Two battery packs ride on top of a spraying drone, and this is the shelf beneath them. Datum is the middle of the pair. Each pack is 77 mm wide (x), 195 mm long (y) and 1.95 kg, centred at x = ±42. The shelf stands on four posts with M3 threads at x = ±72, y = ±103. End stops for the packs are screwed down at the same points from above, with feet reaching out to y = ±109 that need support. Two 16 mm wide straps go round packs and shelf together, at y = -21 and y = 75, and must not slide along. Battery plugs stand at x = ±119 and beyond. Design for 3 g. It gets rained on. One a drone, 100 a year.

At 3 g the packs press with 115 N on a span of 206 mm between posts. A flat sheet of 2.5 mm phenolic laminate carries that, and it is routed in one set-up.

The size is 170 x 220 mm: long enough for the stops' feet, and clear of the plugs by more than 30 mm a side. Two windows of 46 x 130 mm under the packs save about 40 g.

Where the straps pass, the edges are notched 4.5 mm deep. That brings the shelf to 161 mm, exactly the width of the two packs, so the straps lie straight against both. The notches are 24 mm long, which gives a 16 mm strap room to be threaded but keeps it from wandering. The weakest section is at the notch near the middle: 69 mm of laminate with about 3.1 N m, or 43 MPa. That is well inside the laminate's bending strength.

The part in FreeCAD (millimetres):

```python
"""Battery deck. Notched to the width of the packs where the straps pass. The middle of the pair of packs lies at y = -45, the underside on z = 0."""

import FreeCAD as App
import Part
from FreeCAD import Vector

CLEAR = {3: 3.4, 4: 4.5, 5: 5.5}  # ISO 273 clearance holes
PLATE = 2.5
PACK_SIZE = (77, 195, 67)
PACK_X = 42
PACK_Y = -45
DECK_W = 170
DECK_L = 220
DECK_POSTS = [(x, PACK_Y + y) for x in (-72, 72) for y in (-103, 103)]
DECK_WINDOW = (46, 130)
STRAP_YS = (-66, 30)
STRAP_W = 16
SIDES = (1, -1)


def rounded_plate(x, y, width, length, radius):
    """Plate centred on (x, y), with rounded upright edges."""
    box = Part.makeBox(width, length, PLATE, Vector(x - width / 2, y - length / 2, 0))
    upright = [e for e in box.Edges if e.BoundBox.ZLength > PLATE / 2]
    return box.makeFillet(radius, upright)


notch = DECK_W / 2 - PACK_X - PACK_SIZE[0] / 2
deck = rounded_plate(0, PACK_Y, DECK_W, DECK_L, 8)
cutters = [rounded_plate(s * (PACK_X - 8), PACK_Y, *DECK_WINDOW, 10) for s in SIDES]
cutters += [
    rounded_plate(s * DECK_W / 2, y, 2 * notch, STRAP_W + 8, 3.5)
    for s in SIDES
    for y in STRAP_YS
]
cutters += [Part.makeCylinder(CLEAR[3] / 2, PLATE, Vector(x, y, 0)) for x, y in DECK_POSTS]
deck = deck.cut(cutters)

result = deck
Part.show(result)
```
